Please design the body frame of a 19 g toy dog; 200,000 a year. Datum: x = 0 midway between the feet, positive to the tail; z = 0 on the drive unit's shaft.

- Front leg tabs, 8.4 × 3.6 × 4.2 high: x −10.4 to −2.0, y ±13, shoulders at z 5.7.
- Rear tabs, 7.0 × 3.6 × 4.0 high: x 9.3 to 16.3, y ±13, shoulders at z 4.7; a 2.4 mm peg on each rises to z 11.7 at x 12.8.
- Drive unit below, crown at z 6.7. It offers a 3.0 mm round socket at x 3.3, rim z 6.9, and a hole 4.4 wide, x 8.8 to 13.9.
- Neck fork, 4.2 wide: turns on a 3.0 mm crosswise bar at x 21.1, z 14.5, and must click every 25°, three times. Its lips have 0.6 mm radius and bear on the bar 74° to either side of the mouth's middle. At the first click its mouth faces the tail and its arm, 3.2 mm deep, runs forward, sloping 5.7° down; the arm's underside is at z 12.0 over x 12 and lowest, z 10.3, at x −5.2.
- Two 1.2 mm wires drop at x −2.75, y ±6.95.
- A 2 mm axle crosses at x 12.7 in another model.

A foot, 31 mm below its socket, may be pushed sideways with 5 N. Legs and drive unit unplug by hand.

The frame joins everything by plugging, so it is one ABS moulding, open from below, with all sockets drawn downward.

The front sockets stand 26 mm apart beside a narrow waist. A sideways push of 5 N at a foot twists them with about 156 N·mm, so three cross walls, 1.2 to 1.8 mm thick, tie them into a yoke. The wires pass between two of these walls.

A ribbed peg grips the drive unit's round socket with 0.05 mm of crush at each rib, light enough to pull off. A tongue in the square hole stops it turning.

The neck's bar is the top of a 3 mm round hoop. The mould parts along its middle line, so it needs no slide. Flutes 0.1 mm deep make the three clicks, and two cheeks 4.4 mm apart keep the 4.2 mm fork central. A 2.1 mm notch, open below, takes the axle across the barrel-shaped hips.

The model, in CadQuery:

```python
"""Chassis."""

import math
import cadquery as cq

SIDES = (1, -1)
WALL, RIB = 1.1, 1.05
DRAFT, RIB_DRAFT = 1.0, 0.6
SHUT = 3.5  # draft where the mould's halves meet through a window
PEG = 3.0  # the drive unit's round socket, and the neck's bar
CRUSH, CREST, RELIEF = 0.1, 0.05, 0.05  # the narrow crest of each rib of a pin is crushed this far in its socket; between the ribs the pin has play
PLUG_CRUSH = 0.05  # legs, gearbox and tail are unplugged for the next model: each holds with 10 to 20 N
ROOM = 0.15  # each side of what lies in a pocket
SHAFT_Z = 25.5
GEARBOX_X = -10.9
MAST_SOCKET_X, MAST_SOCKET = 14.2, (1.6, 6.9)
KEY_HOLE = (19.7, 24.8)
KEY_HOLE_Y = 2.2
CHASSIS_Y, CHASSIS_TOP, CHASSIS_EDGE_R = 16.0, 11.8, 1.4
CHEST, CHEST_Y, CHEST_BOTTOM, CHEST_R = (-11.7, -0.7), 8.0, 5.7, 1.6
CHEST_WINDOW, CHEST_WINDOW_Y = (-5.6, -1.8), (11.2, 13.6)
WAIST_X, WAIST_Y, WAIST_TOP, WAIST_BOTTOM = -10.7, 5.9, 9.7, MAST_SOCKET[1]
YOKE_END, YOKE_TOP, YOKE_WALL, YOKE_VALLEY = -0.85, 11.3, 1.5, 3.8  # three cross walls tie the front legs' sockets together
WIRE_WAY = (-5.9, -2.05)
HIP_X, HIP_R, HIP_BOTTOM, HIP_ARCH = 12.7, 6.0, 4.7, (9.0, 7.3)
AXLE_SLOT, AXLE_TOP = 2.1, 8.1
CLIP_WINDOW, CLIP_WINDOW_Y = (11.9, 14.2), (7.7, 10.2)
HIP_WINDOW, HIP_WINDOW_Y, HIP_WINDOW_Z = (10.6, 15.5), 2.3, 9.3
BAR_X, BAR_Z, POST_Y, POST_FOOT, POST_LEAN, BAR_BEND = 21.1, 14.5, 9.8, 6.2, 2, 2.2
CHEEK_Y, CHEEK, CHEEK_R, CHEEK_FOOT = 2.2, 1.15, 3.0, (21.8, 7.0)
FLUTE, FLUTES, FLUTE_PITCH = 0.1, 3, 25  # the neck's lips click into flutes of the bar at 0, 25 and 50 degrees
CHASSIS_PEG_END, TONGUE_END = 3.0, 5.5
FRONT_SOCKET, REAR_SOCKET = 4.8, 4.1  # depths
FOOT_X = 15.1
FOOT_Y = 13.0
FRONT_TAB = (4.7, 13.1)
REAR_TAB = (-5.8, 1.2)
TAB_DEPTH = 3.6
TAB_TAPER = 0.6
TAB_PEG_D = 2.4
HEAD_X, HEAD_Z, HEAD_TILT = -29.3, 43.4, 25.7
HEAD_BAR_X = 16.0
HEAD_BAR_Z = -9.3
LINK_SHORT = 6.7
LINK_BEND = 50
FORK_MOUTH, LIP_R, FORK_GRIP = 2.5, 0.6, 0.17  # each lip opens 0.25 to pass its bar, and is moulded this far into it
LIP_Y = FORK_MOUTH / 2 + LIP_R
LIP_X = math.sqrt((PEG / 2 + LIP_R - FORK_GRIP) ** 2 - LIP_Y**2)
HEAD_PLACE = cq.Location(cq.Vector(HEAD_X, 0, HEAD_Z), cq.Vector(0, 1, 0), -HEAD_TILT)
NECK_AT = cq.Vector(BAR_X, 0, SHAFT_Z + BAR_Z)
HEAD_AT = cq.Vector(*(HEAD_PLACE * cq.Location(cq.Vector(HEAD_BAR_X, 0, HEAD_BAR_Z))).toTuple()[0])
LINK_RISE = LINK_SHORT * math.sin(math.radians(LINK_BEND))
LINK_REACH = math.sqrt((HEAD_AT - NECK_AT).Length ** 2 - LINK_RISE**2)
LINK_DROP = math.degrees(math.atan2(LINK_RISE, LINK_REACH) - math.atan2(HEAD_AT.z - NECK_AT.z, NECK_AT.x - HEAD_AT.x))


def slope(angle):
    return math.tan(math.radians(angle))


def across(half):
    return -half, half


def beside(side, y0, y1):
    return side * y0, side * y1


def level(x, y, z0, z1):
    """The sketch plane at z0 that looks toward z1."""
    return cq.Plane((x, y, z0), (1, 0, 0), (0, 0, z1 - z0))


def block(xs, ys, z0, z1, r=0, draft=DRAFT):
    """A block that has its size at z0 and narrows toward z1."""
    length, width = abs(xs[1] - xs[0]), abs(ys[1] - ys[0])
    base = cq.Workplane(level(sum(xs) / 2, sum(ys) / 2, z0, z1))
    if r:
        base = base.placeSketch(cq.Sketch().rect(length, width).vertices().fillet(r))
    else:
        base = base.rect(length, width)
    return base.extrude(abs(z1 - z0), taper=draft)


def rib(xs, ys, tip, root, r=0, draft=RIB_DRAFT):
    """A block that has its size at its tip and widens toward its root."""
    more = abs(tip - root) * slope(draft)
    return block((min(xs) - more, max(xs) + more), (min(ys) - more, max(ys) + more), root, tip, r and r + more, draft)


def ribbed_pin(x, y, hole, z0, z1, crush=CRUSH):
    """A pin with a lead-in at z1, whose three narrow ribs crush in that hole."""
    plane, height = level(x, y, z0, z1), abs(z1 - z0)
    ribs = (
        cq.Workplane(plane)
        .polarArray(hole / 2 + crush + CREST / 2 / slope(30) - 0.4, 0, 360, 3)
        .polygon(3, 0.8)
        .extrude(height)
    )
    envelope = (
        cq.Workplane(plane)
        .circle(hole / 2 + crush)
        .extrude(height)
        .faces(">Z" if z1 > z0 else "<Z")
        .edges()
        .chamfer(0.45)
    )
    return cq.Workplane(plane).circle(hole / 2 - RELIEF).extrude(height).union(ribs).intersect(envelope)


def trough(d, xs, y, z, toward, end_draft=DRAFT):
    """A round-bottomed slot along x, with its axis at y, z, that is open as far as the level toward."""
    way, flare = math.copysign(1, toward - z), abs(toward - z) * slope(DRAFT)
    return (
        cq.Workplane("YZ", origin=(xs[0] - 2, 0, 0))
        .moveTo(y - d / 2, z)
        .lineTo(y - d / 2 - flare, toward)
        .lineTo(y + d / 2 + flare, toward)
        .lineTo(y + d / 2, z)
        .threePointArc((y, z - way * d / 2), (y - d / 2, z))
        .close()
        .extrude(xs[1] - xs[0] + 4)
        .intersect(rib(xs, (y - d, y + d), z - way * (d / 2 + 0.1), toward + way, draft=end_draft))
    )


def barrel(r, half, bottom, edge):
    """A round-topped block across the body: the hips, or the room in them."""
    part = (
        block((HIP_X - r, HIP_X + r), across(half), bottom, CHASSIS_TOP - HIP_R + r)
        .faces(">Z")
        .edges("|Y")
        .fillet(r - 0.4)
    )
    if edge:
        part = part.edges().filter(lambda e: abs(e.Center().y) > half - 1 and e.Center().z > bottom + 0.1).fillet(edge)
    return part


def bumper_line():
    foot = POST_Y + (BAR_Z - POST_FOOT) * slope(POST_LEAN)
    return [(-foot, POST_FOOT), (-POST_Y, BAR_Z), (POST_Y, BAR_Z), (foot, POST_FOOT)]


def under_bumper():
    """The room below the bumper's middle line, which the mould's core fills."""
    foot = bumper_line()[-1][0] + 3 * slope(POST_LEAN)
    return (
        cq.Workplane("YZ", origin=(BAR_X - 4, 0, 0))
        .moveTo(foot, POST_FOOT - 3)
        .lineTo(POST_Y, BAR_Z)
        .lineTo(-POST_Y, BAR_Z)
        .lineTo(-foot, POST_FOOT - 3)
        .close()
        .extrude(10)
        .faces(">Z")
        .edges("|X")
        .fillet(BAR_BEND)
        .intersect(rib((BAR_X - PEG / 2 - 0.1, BAR_X + CHEEK_R + 0.5), across(15), BAR_Z + 0.5, 0, draft=3))
    )


def bumper_cheek(side):
    """One of the two fins that keep the neck link in the middle of the bar; its draft runs both ways from the parting."""
    ys, xs = beside(side, CHEEK_Y, CHEEK_Y + CHEEK), (HIP_X, BAR_X + 5)
    corners = [
        (BAR_X - CHEEK_R - 0.3, CHEEK_FOOT[1]),
        CHEEK_FOOT,
        (BAR_X + CHEEK_R * 0.97, BAR_Z - CHEEK_R * 0.24),
        (BAR_X - CHEEK_R, BAR_Z),
    ]
    outline = cq.Sketch().push([(BAR_X, BAR_Z)]).circle(CHEEK_R).reset().polygon(corners + corners[:1]).clean()
    fin = cq.Workplane("XZ").placeSketch(outline).extrude(5, both=True)
    room = under_bumper()
    return (
        block(xs, ys, BAR_Z, BAR_Z + 4, draft=RIB_DRAFT)
        .union(rib(xs, ys, BAR_Z, 5).cut(room))
        .union(block(xs, ys, BAR_Z, 5, draft=RIB_DRAFT).intersect(room))
        .intersect(fin)
    )


def tab_socket(side, foot_x, tab, bottom, depth):
    return block((foot_x + tab[0], foot_x + tab[1]), beside(side, FOOT_Y - TAB_DEPTH / 2, FOOT_Y + TAB_DEPTH / 2), bottom - 0.5, bottom + depth, draft=TAB_TAPER)


def chassis_hollow():
    """All that is open from below."""
    hollow = barrel(HIP_R - WALL - 0.1, FOOT_Y - TAB_DEPTH / 2 - WALL, HIP_BOTTOM - 0.5, 0)
    hollow = hollow.union(block((WAIST_X + YOKE_WALL, WIRE_WAY[0] - YOKE_WALL), across(CHEST_Y), HIP_BOTTOM - 0.5, WAIST_TOP - WALL))
    hollow = hollow.union(block((WIRE_WAY[0], YOKE_END + 0.5), across(CHEST_Y - 0.1), HIP_BOTTOM - 0.5, WAIST_BOTTOM, draft=SHUT))  # the gearbox passes under the yoke
    for xs in ((WIRE_WAY[0] + 0.3, WIRE_WAY[1]), (YOKE_END, HIP_X - 3)):
        hollow = hollow.union(block(xs, across(WAIST_Y - YOKE_WALL), HIP_BOTTOM - 0.5, WAIST_TOP - WALL))
    arch = (  # the gearbox passes under the hips
        cq.Workplane("YZ", origin=(HIP_X - HIP_R - 0.2, 0, 0))
        .moveTo(-HIP_ARCH[0], HIP_BOTTOM)
        .threePointArc((0, HIP_ARCH[1]), (HIP_ARCH[0], HIP_BOTTOM))
        .lineTo(0, HIP_BOTTOM - 0.5)
        .close()
        .extrude(2 * HIP_R + 0.8)
    )
    axle = trough(AXLE_SLOT, across(CHASSIS_Y + 0.2), 0, AXLE_TOP - AXLE_SLOT / 2, HIP_BOTTOM - 0.5, SHUT)
    hollow = hollow.union(arch).union(axle.rotate((0, 0, 0), (0, 0, 1), 90).translate((HIP_X, 0, 0)))
    for s in SIDES:
        hollow = (
            hollow.union(block((WAIST_X + YOKE_WALL, WIRE_WAY[0] - YOKE_WALL), beside(s, WAIST_Y, CHEST_Y), HIP_BOTTOM - 0.5, YOKE_TOP - YOKE_WALL))
            .union(block((WIRE_WAY[0] + 0.3, WIRE_WAY[1]), beside(s, WAIST_Y, CHEST_Y - 0.3), WAIST_BOTTOM - 0.5, YOKE_TOP, r=0.5))
            .union(tab_socket(s, -FOOT_X, FRONT_TAB, CHEST_BOTTOM, FRONT_SOCKET))
            .union(block((-FOOT_X + FRONT_TAB[0] + WALL, -FOOT_X + FRONT_TAB[1] - WALL), beside(s, CHEST_Y + WALL, FOOT_Y), CHEST_BOTTOM - 0.5, CHEST_BOTTOM + FRONT_SOCKET))
            .union(tab_socket(s, FOOT_X, REAR_TAB, HIP_BOTTOM, REAR_SOCKET))
        )
    peg_x = GEARBOX_X + MAST_SOCKET_X
    return hollow.cut(rib((peg_x - RIB / 2, peg_x + RIB / 2), across(WAIST_Y), WAIST_BOTTOM, WAIST_TOP))


def gearbox_pegs():
    # A peg for the round socket of the drive unit (the gearbox), and a tongue that keys its square hole
    key_x = GEARBOX_X + KEY_HOLE[0] + 0.2
    return [ribbed_pin(GEARBOX_X + MAST_SOCKET_X, 0, PEG, WAIST_TOP - 0.5, CHASSIS_PEG_END, PLUG_CRUSH), rib((key_x, key_x + WALL), across(KEY_HOLE_Y - 0.1), TONGUE_END, WAIST_TOP + 0.5)]


def chassis_windows():
    """All that is open from above."""
    rear_peg, top = FOOT_X + sum(REAR_TAB) / 2, CHASSIS_TOP + 1
    windows = [rib(HIP_WINDOW, across(HIP_WINDOW_Y), HIP_WINDOW_Z, top, draft=2)]
    for s in SIDES:
        windows.append(rib(CHEST_WINDOW, beside(s, *CHEST_WINDOW_Y), CHEST_BOTTOM + FRONT_SOCKET, top, draft=2))
        windows.append(rib(CLIP_WINDOW, beside(s, *CLIP_WINDOW_Y), HIP_WINDOW_Z + 0.5, top, draft=2))
        windows.append(rib((rear_peg - TAB_PEG_D / 2 - ROOM, rear_peg + TAB_PEG_D / 2 + ROOM), beside(s, FOOT_Y - TAB_PEG_D / 2 - ROOM, FOOT_Y + TAB_DEPTH / 2), HIP_BOTTOM + REAR_SOCKET, top, r=TAB_PEG_D / 2, draft=2))
    return windows


def yoke():
    """The beam between the front legs' sockets, with a valley for the neck link."""
    return (
        block((WAIST_X, YOKE_END), across(CHEST_Y + 2), CHEST_BOTTOM, YOKE_TOP)
        .cut(rib((WAIST_X - 1, YOKE_END + 1), across(YOKE_VALLEY), WAIST_TOP, CHASSIS_TOP, draft=45))
        .edges()
        .filter(lambda e: e.Center().x < WAIST_X + 0.2 and e.Center().z > WAIST_TOP - 0.1)
        .fillet(1.0)
    )


def bar_flutes():
    """Where the lips of the neck's fork lie at each click."""
    seat = PEG / 2 - FLUTE + LIP_R
    lip = math.degrees(math.acos(LIP_X / seat))
    flutes = []
    for s in SIDES:
        for click in range(FLUTES):
            angle = math.radians(LINK_DROP + s * lip - click * FLUTE_PITCH)
            flutes.append(
                cq.Workplane("XZ", origin=(BAR_X, 0, BAR_Z))
                .moveTo(seat * math.cos(angle), seat * math.sin(angle))
                .circle(LIP_R)
                .extrude(CHEEK_Y - 0.05, both=True)
            )
    return flutes


def chassis_outside():
    chassis = barrel(HIP_R, CHASSIS_Y, HIP_BOTTOM, CHASSIS_EDGE_R)
    for s in SIDES:
        chest = block(CHEST, beside(s, CHEST_Y, CHASSIS_Y), CHEST_BOTTOM, CHASSIS_TOP, r=CHEST_R)
        chassis = chassis.union(chest.faces(">Z").edges().fillet(CHASSIS_EDGE_R))
    chassis = chassis.union(block((WIRE_WAY[1], HIP_X - 2), across(WAIST_Y), WAIST_BOTTOM, WAIST_TOP))
    chassis = chassis.union(yoke())
    path = cq.Wire.makePolygon([cq.Vector(BAR_X, y, z) for y, z in bumper_line()]).fillet(BAR_BEND)
    chassis = chassis.union(cq.Workplane("ZX", origin=(BAR_X, 0, BAR_Z)).circle(PEG / 2).sweep(path))
    for s, (y, z) in zip((-1, 1), bumper_line()[::3]):
        chassis = (
            chassis.union(cq.Workplane("XY", origin=(BAR_X, y, z)).sphere(PEG / 2 - 0.02))
            .union(block((HIP_X + 3, BAR_X), (y + s * 0.05, y + s * (PEG / 2 - 0.15)), POST_FOOT, POST_FOOT + 2, draft=3))
            .union(bumper_cheek(s))
        )
    for flute in bar_flutes():
        chassis = chassis.cut(flute)
    return chassis


chassis = chassis_outside().cut(chassis_hollow())
for window in chassis_windows():
    chassis = chassis.cut(window)
for peg in gearbox_pegs():
    chassis = chassis.union(peg)

result = chassis
```
